The open right hand of a toy robot is made of two halves, and this is the rear one. The hand hangs from a round forearm and is trapped when the arm's shells close: from the forearm's lower end upward there is a 36.6 mm bore, then a groove 38.9 mm across from 1.8 to 3.7 mm, with a wedge at its rear, 1.9 mm wide at the bore and 3 mm at the groove's floor. The hand should face 12° outward from straight ahead, away from the body, and hold accessories of up to 20 g by a 10 mm handle that lies fore and aft and is put in from the thigh's side. The front half has a 2.5 mm locating hole, 8 mm below the forearm's end and 3 mm off its axis, away from the thigh. Make 100,000 a year, for rough play.

A rigid hook with a mouth a little wider than the handle needs no spring and can't wear out. Thumb and fingers leave 11 mm between them, and the room behind takes the 10 mm handle. It holds loosely: if the fingers' upper edge falls only 0.5 mm in 6.5 mm, or 4.4°, toward the mouth, a balanced round handle rolls out when the arm hangs. So that edge is level, 30 mm below the forearm's end, and the longest fingers' tips have a lip 1.5 mm high, whose top lies 11 mm below the thumb. The front half needs the same edge and lip, for which I ask its designer. Whether a round handle then stays in during play must be tested. A handle also needs a collar if it is not to slide out when the arm is raised.

The half is ABS, moulded in green so that it needs no paint. The palm and the hook are 14 mm deep and the longest fingers 7 mm, all hollow with 1.5 mm walls. The thumb's share on this side is only 2.5 mm deep, so I leave it solid. These outlines narrow away from the seam by 2° and leave the mould straight.

At the top, half of a 38.6 mm flange fits the forearm's groove. Its notch for the wedge is set 12° round, which gives the hand its angle without another piece. A 2.4 mm peg enters the front half and places it for gluing. The halves can still turn about this one peg, so a nest must hold their outlines in line until the glue has set. A solid 5 mm post under the peg would be over three times as thick as the wall behind it, and would leave a sink mark on the back of the hand. Post and peg are therefore two crossed ribs, 0.9 mm thick and 5 mm wide at the wall; beyond the seam they are 2.4 mm across. A round peg on such ribs would lock in the mould.

CAD program (FreeCAD, mm):

```python
"""Hand back. Heights z count from the floor on which the robot stands; the forearm's lower end is at z = 175."""

import math
import FreeCAD as App
import Part
from FreeCAD import Vector

WALL = 1.5
RIB_DRAFT = 0.6
LINE_WIDTH, LINE_DEPTH = 0.8, 0.4  # panel lines
PEG_D = 2.4
HAND_TURN = 12
WRIST_Z = 175
WRIST_R = 18.2
WRIST_FLANGE_R = 19.3
WRIST_FLANGE = (176.9, 178.6)
HAND = [(-14, 174), (-15.5, 165, 8), (-12, 152, 10), (-4.5, 142.5, 8), (7, 138.5, 10), (14.5, 139.5, 1.5), (14.5, 145, 1.5), (8, 145, 5), (2.5, 153, 6),
        (2.5, 160, 5), (8, 164, 5), (12, 165, 2), (12, 174)]  # (toward the thigh, z)
LONG_FINGERS = [(-9, 158), (-13.3, 151.5, 6), (-5, 141.4, 8), (7, 137.4, 10), (18.5, 139, 2), (19, 146.5, 1), (16, 146.5, 1), (13.5, 144), (7, 144, 5), (0, 151)]  # their tips rise to a lip
THUMB = [(6, 173), (6, 165.5), (13, 163.5, 2), (15, 157.5, 1.5), (21, 157.5, 2), (23, 162, 3), (18.5, 171, 4), (11.5, 173)]
HAND_HALF, FINGER, THUMB_BACK = 14, 7, 2.5
KNUCKLES, FINGER_LINES = [(-7.5, 160, 4), (-3.5, 148.5, 2.2)], [[(-11.5, 154.5), (-1, 156)], [(1, 142), (3.5, 148.5)], [(8.5, 140.3), (8.5, 143.8)]]
HAND_PEGS = [(-3, 167)]


def box_outline(u0, u1, v0, v1):
    return [(u0, v0), (u1, v0), (u1, v1), (u0, v1)]


def grown(points, by):
    """A closed outline of points (u, v, corner radius) moved outward."""
    area = sum(a[0] * b[1] - a[1] * b[0] for a, b in zip(points, points[1:] + points[:1]))
    points = points if area > 0 else points[::-1]
    flat, out = [Vector(p[0], p[1], 0) for p in points], []
    for k, p in enumerate(flat):
        a = (p - flat[k - 1]).normalize()
        b = (flat[(k + 1) % len(flat)] - p).normalize()
        spot = p + Vector(a.y + b.y, -a.x - b.x, 0) * (by / (1 + a.dot(b)))
        radius = (*points[k], 0)[2]
        out.append((spot.x, spot.y, max(radius + by * math.copysign(1, a.cross(b).z), 0.2) if radius else 0))
    return out


def outline(points, y):
    """A closed wire through points (x, z, corner radius), square to the y axis."""
    flat, runs = [Vector(p[0], y, p[1]) for p in points], []
    for k, p in enumerate(flat):
        before, after, radius = flat[k - 1], flat[(k + 1) % len(flat)], (*points[k], 0)[2]
        if not radius:
            runs.append((p,))
            continue
        half = (before - p).getAngle(after - p) / 2
        run = min(radius / math.tan(half), 0.48 * (before - p).Length, 0.48 * (after - p).Length)
        a, b = (before - p).normalize(), (after - p).normalize()
        middle = (a + b).normalize() * (run * (1 - math.sin(half)) / math.cos(half))
        runs.append((p + a * run, p + middle, p + b * run))
    edges = []
    for run, following in zip(runs, runs[1:] + runs[:1]):
        if len(run) == 3:
            edges.append(Part.Arc(*run).toShape())
        if (following[0] - run[-1]).Length > 1e-6:
            edges.append(Part.LineSegment(run[-1], following[0]).toShape())
    return Part.Wire(edges)


def prism(points, start, end, draft=0.0, true_at=0.0):
    """An outline drawn out along y. It narrows from start to end by the draft, and has its given size at true_at."""
    if not draft:
        return Part.Face(outline(grown(points, 0), start)).extrude(Vector(0, end - start, 0))
    slope = math.copysign(math.tan(math.radians(draft)), end - start)
    wires = [outline(grown(points, (true_at - at) * slope), at) for at in (start, end)]
    return Part.makeLoft(wires, True, True)


def turned(profile, origin, axis, seam):
    """A profile of (radius, height) revolved about an axis."""
    points = [origin + seam * r + axis * h for r, h in profile]
    return Part.Face(Part.makePolygon(points + points[:1])).revolve(origin, axis, 360)


def beyond():
    """All that lies behind the seam."""
    return Part.makeBox(400, 200, 600, Vector(-200, 0, -100))


def lines(paths, start, end, width=LINE_WIDTH):
    """Thin walls along straight paths, to cut panel lines with."""
    walls = []
    for (u0, v0), (u1, v1) in paths:
        length = math.hypot(u1 - u0, v1 - v0)
        du, dv = (v1 - v0) / length * width / 2, (u0 - u1) / length * width / 2
        walls.append(prism([(u0 + du, v0 + dv), (u1 + du, v1 + dv), (u1 - du, v1 - dv), (u0 - du, v0 - dv)], start, end))
    return walls


def disc(centre, r, face, sunk=0.25):
    """A bevelled styling disc with a sunk middle; its face lies so high above centre."""
    rim = [(0, 0), (r, 0), (r - 0.1, face - 0.3 * r), (r - 0.22 * r, face - 0.14)]
    middle = [(0.58 * r, face), (0.52 * r, face - sunk), (0, face - sunk + 0.2)]
    return turned(rim + middle, centre, Vector(0, 1, 0), Vector(0, 0, 1))


def wrist_key(low, high):
    """A wedge at the back of the wrist's groove, which keeps the hand from turning."""
    points = [Vector(x, y, low) for x, y in [(-1, WRIST_R + 0.1), (1, WRIST_R + 0.1), (2, WRIST_FLANGE_R + 0.8), (-2, WRIST_FLANGE_R + 0.8)]]
    return Part.Face(Part.makePolygon(points + points[:1])).extrude(Vector(0, 0, high - low))


def key_notch(turn=0):
    return wrist_key(WRIST_FLANGE[0] - 0.2, WRIST_FLANGE[1] + 1).rotated(Vector(0, 0, 0), Vector(0, 0, 1), turn)


def hand_body(by):
    """The right hand, about the forearm's axis: +x is toward the thigh."""
    def layer(points, depth):
        return prism(grown(points, by), -(1 - 0.2 * by), depth + by, 2)

    wrist = Part.makeCylinder(WRIST_R + by, 9, Vector(0, 0, WRIST_Z - 3)).common(
        prism(box_outline(-20, 20, WRIST_Z - 1.6 - by, WRIST_FLANGE[1] - 2 * by), -1, 20, RIB_DRAFT))
    layers = [layer(LONG_FINGERS, FINGER), wrist]
    if by:
        layers.append(prism(box_outline(-11, 9, WRIST_Z - 5, WRIST_Z + 2), -1, 9, 2))
    else:
        layers.append(layer(THUMB, THUMB_BACK))
    return layer(HAND, HAND_HALF).fuse(layers)


def make_hand_back():
    low, high = WRIST_FLANGE
    flange = turned([(WRIST_R - 1.2, low - 0.05), (WRIST_FLANGE_R, low + 0.05), (WRIST_FLANGE_R, high - 0.1), (WRIST_R - 1.2, high + 0.05)],
                    Vector(0, 0, 0), Vector(0, 0, 1), Vector(0, -1, 0))
    discs = [disc(Vector(x, HAND_HALF - 1, z), r, 2.2, sunk=0.4) for x, z, r in KNUCKLES]
    half = hand_body(0).fuse([flange] + discs)
    half = half.cut(hand_body(-WALL))
    half = half.common(beyond())
    half = half.cut(lines(FINGER_LINES, HAND_HALF - LINE_DEPTH, HAND_HALF + 1))
    for x, z in HAND_PEGS:
        # crossed ribs, too thin to leave a sink mark; beyond the seam they are the peg
        ribs = [prism(box_outline(x - u, x + u, z - v, z + v), HAND_HALF - 1, -3, RIB_DRAFT, HAND_HALF - WALL) for u, v in ((2.5, 0.45), (0.45, 2.5))]
        peg = Part.makeCone(PEG_D / 2, (PEG_D - 0.1) / 2, 3.5, Vector(x, 1, z), Vector(0, -1, 0))
        peg = peg.rotated(Vector(x, 1, z), Vector(0, 1, 0), 45)  # the cone's own seam lies between the ribs
        half = half.fuse(ribs[0].fuse(ribs[1]).common(beyond().fuse(peg)))
    return half.cut(key_notch(HAND_TURN)).removeSplitter()


result = make_hand_back()
Part.show(result)
```
